A coloured metal cover for the top and front of a grill's lid, which the customer sees first. Millimetres: x from the middle, y forward from the hinge axis, heights up from the cooking face with the lid shut.

- It lies on a phenolic housing between flanks at x ±112. The housing is flat at height 39 up to y 151, then falls by 4°.
- The front wall's lower edge, at y 238, is 20.6 below the face and can be gripped from beneath.
- Screws of 3.5 mm at x ±60, y 20.
- Lamps of 8 mm at x ±12, y 138.
- The housing's own screws at x ±103, y 51 and 179, are driven through the cover; 9 mm caps then close the holes.
- It must be earthed by a 4.8 × 0.5 push-on receptacle inside the lid, through a slot at y 13.
- Warm, greasy, wiped often.
- 300,000 a year.

Galvanised steel of 0.5 mm, formed in a progressive die and painted, gives a colour coat that wipes clean. The thickness also suits the earth receptacle, so a 4.8 mm tab is simply bent down from the rear edge; it must be kept free of paint.

The skin is 222.8 mm wide and leaves a gap of at most 1.3 mm to each flank. It follows the housing's flat and its 4° fall; the ridge between them stiffens the sheet. A nose of 33.5 mm inside radius then carries it round the front, and a 3 mm flange hooks under the wall. The front therefore needs no visible screw, and two screws at the rear hold the rest. Fingers can touch the flange's edge when they wipe under the lid's front, and a burr on a square-cut edge there could cut them. The die therefore cuts this edge from the outer face, which leaves the burr on the side toward the wall, and coins its lower corner to a radius of 0.2 mm.

Lamp holes are 8.6 mm, so the lamps locate in the housing and not in the sheet. Four 9 mm holes admit the housing's screws and take the caps.

The part in CadQuery (millimetres):

```python
"""Lid skin. Painted sheet that hooks under the lid's front wall and is screwed down at the rear. Four capped holes lead to the housing's screws. z is 0 at the cooking face and runs down with the lid shut, so heights above the face are negative here."""

from math import cos, radians, sin, tan
import cadquery as cq

pivot_y = 207
loop_y = 92
post_pitch = (206, 128)
small_hole = 3.9
tab_w = 4.8
cheek_x = 112
skin_t, skin_half, nose_y, nose_z, nose_r, nose_turn = 0.5, cheek_x - 0.6, 214, -1, 33.5, 124
skin_rear = 12
skin_z = -39
ridge_r = 30
crown_turn = 4
hook_flat = 1
hook_r = 0.5
hook_l = 3
hook_edge_r = 0.2  # coined on the lower corner, which fingers can touch; the burr is left on the side toward the wall
skin_screws = [(-60, 20), (60, 20)]
lamps = [(-12, 138), (12, 138)]
lamp_hole = 8
cap_hole = 9
skin_tab_l = 9
ramp = (nose_z - nose_r * cos(radians(crown_turn)) - skin_z) / sin(radians(crown_turn))  # from the ridge down to the nose
ridge_y = nose_y + nose_r * sin(radians(crown_turn)) - ramp * cos(radians(crown_turn))
crown_half, hook_turn = ridge_r * tan(radians(crown_turn / 2)), 180 - crown_turn - nose_turn
skin_run = [(ridge_y - crown_half - skin_rear, ridge_r, crown_turn), (ramp - crown_half, nose_r, nose_turn), (hook_flat, hook_r, hook_turn)]  # flat, radius, turn
SIDES = (-1, 1)
rear_well_y, front_well_y = (pivot_y - loop_y + s * post_pitch[1] / 2 for s in SIDES)
cap_run = (front_well_y - ridge_y) / cos(radians(crown_turn))  # down the skin's ramp


def on_bend(centre, r, heading):
    """The point of a bend where the sheet runs at this heading."""
    a = radians(heading)
    return centre[0] + r * sin(a), centre[1] - r * cos(a)


# bends along the sheet's inner face: centre, inner radius, heading before and after
bends = []
(y, z), heading = (skin_rear, skin_z), 0
for flat, r, turn in skin_run:
    a = radians(heading)
    centre = (y + flat * cos(a) - r * sin(a), z + flat * sin(a) + r * cos(a))
    bends.append((centre, r, heading, heading + turn))
    heading += turn
    y, z = on_bend(centre, r, heading)

# up the inner face, round the hook's tip and back along the outer face
profile = cq.Workplane("YZ").moveTo(skin_rear, skin_z)
for centre, r, a0, a1 in bends:
    profile = profile.lineTo(*on_bend(centre, r, a0)).threePointArc(
        on_bend(centre, r, (a0 + a1) / 2), on_bend(centre, r, a1)
    )
tip_centre = (y - hook_l + hook_edge_r, z + skin_t - hook_edge_r)
profile = profile.lineTo(y - hook_l, z).lineTo(*on_bend(tip_centre, hook_edge_r, 270)).threePointArc(
    on_bend(tip_centre, hook_edge_r, 225), on_bend(tip_centre, hook_edge_r, 180)
)
for centre, r, a0, a1 in reversed(bends):
    r += skin_t
    profile = profile.lineTo(*on_bend(centre, r, a1)).threePointArc(
        on_bend(centre, r, (a0 + a1) / 2), on_bend(centre, r, a0)
    )
skin = profile.lineTo(skin_rear, skin_z - skin_t).close().extrude(skin_half, both=True)

# rear tab, bent down into the lid (+z) from the sheet's edge
tab_centre, tab_r = (skin_rear, skin_z + hook_r), hook_r + skin_t
tab_top = tab_centre[1] + skin_tab_l
tab = (
    cq.Workplane("YZ")
    .moveTo(skin_rear, skin_z - skin_t)
    .threePointArc(on_bend(tab_centre, tab_r, -45), on_bend(tab_centre, tab_r, -90))
    .lineTo(skin_rear - tab_r, tab_top)
    .lineTo(skin_rear - hook_r, tab_top)
    .lineTo(skin_rear - hook_r, tab_centre[1])
    .threePointArc(on_bend(tab_centre, hook_r, -45), (skin_rear, skin_z))
    .close()
    .extrude(tab_w / 2, both=True)
)
skin = skin.union(tab)

# holes in the flat
rear_caps = [(s * post_pitch[0] / 2, rear_well_y) for s in SIDES]
for places, d in ((skin_screws, small_hole), (lamps, lamp_hole + 0.6), (rear_caps, cap_hole)):
    skin = skin.cut(
        cq.Workplane("XY", origin=(0, 0, skin_z)).pushPoints(places).circle(d / 2).extrude(1, both=True)
    )

# front cap holes, square to the ramp
front_caps = (
    cq.Workplane("XY", origin=(0, ridge_y, skin_z))
    .transformed(rotate=(crown_turn, 0, 0))
    .pushPoints([(s * post_pitch[0] / 2, cap_run) for s in SIDES])
    .circle(cap_hole / 2)
    .extrude(1, both=True)
)

result = skin.cut(front_caps)
```
